Floor of a robot's upper deck, carrying power pack and fine arm. Datum: slewing axis, X toward the arm.

- Ring below: 24 M12 on 760 from 7.5°; 8 mm dowels at 90°, 270°; inner screws on 650, tightened from above.
- Slew motor: 110 spigot at (0, 252); M12 at ±62, ±62.
- Swivel: 125 body, central; four M10 on 155 from 45°.
- M10 fixings: engine (−375±170, 20±185); cooler (−485, 425), (−255, 425); valves (10±110, −200±45); battery (195, ±135); filter (−265, −540±58); accumulator (200, −225±58); tanks (−30±168, ±517 and ±577).
- Inclinometer: M6 at (180, 195), (180, 265).
- Pin keepers reached from below: 48 wide at (335, −520), 63 at (540, 0).
- Skirt on top: outside radius 710.
- Rain enters. Two yearly.

Nearly everything on this deck is screwed down from above, with the ring and another deck close underneath, so nuts are out. The floor is therefore thick enough to be its own nut: 20 mm S355, of which 19.5 is left after facing. An M10 screw 25 mm long through a 10 mm foot gets 15 mm of thread.

The 1,420 mm disc is laser cut. Only the underside is faced, after welding, because only the ring needs a true seat. The motor's register is bored to 110.05 mm, so that the gears mesh correctly.

The two keepers get holes of 56 and 78 mm. The first keeper can lie sunk in the floor, clear of whatever turns below. A 26 mm hole at radius 325 lets a wrench reach the ring's inner screws one after another as the deck is slewed. Left open, it would let rain run through on to the ring and wash grease off the teeth, so a headed plug of nitrile rubber, which oil doesn't harm, shuts it and comes out only for the wrench. The plug's stem is no longer than the floor's 19.5 mm, so that it can't rub on the ring as the deck slews. Three 25 mm holes near the rim let rain out.

The part in build123d (millimetres):

```python
"""Upper floor."""

import functools
import math
from build123d import *

def polar(r, degrees, about=(0, 0)):
    return about[0] + r * math.cos(math.radians(degrees)), about[1] + r * math.sin(math.radians(degrees))


def ring_of(d, count, start=0):
    return [polar(d / 2, start + 360 * k / count) for k in range(count)]


def grid(xs, ys):
    return [(x, y) for x in xs for y in ys]


S355 = "structural steel S355"
YELLOW = "#e8d200 paint"
BOSS_D = 56
CLEAR = {3: 3.4, 4: 4.5, 5: 5.5, 6: 6.6, 8: 9, 10: 11, 12: 13.5}
SEAT_STOCK = 0.5  # ground off every face that seats a slewing ring, after welding
MODULE = 6
RING_TEETH = 96
PINION_TEETH = 12
INNER_BOLTS, OUTER_BOLTS = ring_of(650, 24, 7.5), ring_of(760, 24, 7.5)
OUTER_DOWELS = ring_of(760, 2, 90)
DOWEL_HOLE = 8.1
REGISTER_PLAY = 0.05
WRENCH_HOLE = 26  # in each floor, over the inner bolts, which are slewed under it one by one; here a rubber plug keeps the rain out
DRIVE_R = MODULE * (RING_TEETH - PINION_TEETH) / 2
DRIVE_SPIGOT = 110
DRIVE_BOLTS = grid((62, -62), (62, -62))
SWIVEL_D = 125
SWIVEL_BOLTS = ring_of(155, 4, 45)
DECK_R = 710
FLOOR_T = 20
UPPER_FLOOR_T = FLOOR_T - SEAT_STOCK
UPPER_DRIVE_AT = 90
VALVE_FEET = grid((110, -110), (45, -45))
POST_X = 540
POST_ANCHOR = (335, -520)
DRAINS = ring_of(1340, 3, 75)
ENGINE = Pos(-375, 20)
ENGINE_FEET = grid((170, -170), (185, -185))
COOLER = Pos(-365, 365)
COOLER_FEET = [(-120, 60), (110, 60)]
TANK_AT = (-30, 497)
TANK_FEET = grid((168, -168), (20, 80))
UPPER_VALVES, BATTERY, BATTERY_FEET = Pos(10, -200), Pos(195, 0), [(0, 135), (0, -135)]
FILTER, ACCUMULATOR, POT_FEET = Pos(-265, -540) * Rot(0, 0, 90), Pos(200, -225), [(58, 0), (-58, 0)]
TILT_FEET = [(180, 265), (180, 195)]
PIECES = {}


def disc(d):
    with BuildSketch() as sketch:
        Circle(d / 2)
    return sketch.sketch


def plate(shape, t, holes=(), windows=(), plane=Plane.XY):
    """A flat plate; holes are (diameter, places). It stands on Plane.XY, and lies evenly about any other plane."""
    with BuildPart() as part:
        with BuildSketch(plane):
            add(shape)
            for window in windows:
                add(window, mode=Mode.SUBTRACT)
            for d, places in holes:
                with Locations(*[tuple(p[:2]) for p in places]):
                    Circle(d / 2, mode=Mode.SUBTRACT)
        if plane == Plane.XY:
            extrude(amount=t)
        else:
            extrude(amount=t / 2, both=True)
    return part.part


def listed(entry, more=""):
    def note(function):
        make = functools.cache(function)
        make.piece = function.__name__[5:].replace("_", " ").capitalize() + more
        PIECES[make.piece] = entry if "bought" in entry else {"folder": function.__name__[5:], **entry}
        return make
    return note


def made(material, finish=YELLOW):
    return listed({"material": material, "finish": finish})


def spread(place, points):
    """Where the points of a placed unit fall in plan."""
    return [tuple((place * Pos(*p)).position)[:2] for p in points]


def stage_holes(azimuth, wrench_at):
    motor = Rot(0, 0, azimuth) * Pos(DRIVE_R, 0)
    ring = [(CLEAR[12], OUTER_BOLTS), (DOWEL_HOLE, OUTER_DOWELS), (WRENCH_HOLE, [polar(math.hypot(*INNER_BOLTS[0]), wrench_at)])]
    return ring + [(SWIVEL_D + 1, [(0, 0)]), (10, SWIVEL_BOLTS), (DRIVE_SPIGOT + REGISTER_PLAY, spread(motor, [(0, 0)])), (12, spread(motor, DRIVE_BOLTS))]


def tank_places():
    return [Pos(TANK_AT[0], TANK_AT[1]), Pos(TANK_AT[0], -TANK_AT[1]) * Rot(0, 0, 180)]


@made(S355)
def make_upper_floor():
    units = [(ENGINE, ENGINE_FEET), (COOLER, COOLER_FEET), (UPPER_VALVES, VALVE_FEET), (BATTERY, BATTERY_FEET), (FILTER, POT_FEET), (ACCUMULATOR * Rot(0, 0, 90), POT_FEET), *[(place, TANK_FEET) for place in tank_places()]]
    return plate(disc(2 * DECK_R), UPPER_FLOOR_T, stage_holes(UPPER_DRIVE_AT, -105) + [(BOSS_D, [POST_ANCHOR]), (6, TILT_FEET), (78, [(POST_X, 0)]), (25, DRAINS), (10, [p for unit in units for p in spread(*unit)])])


result = make_upper_floor()
```
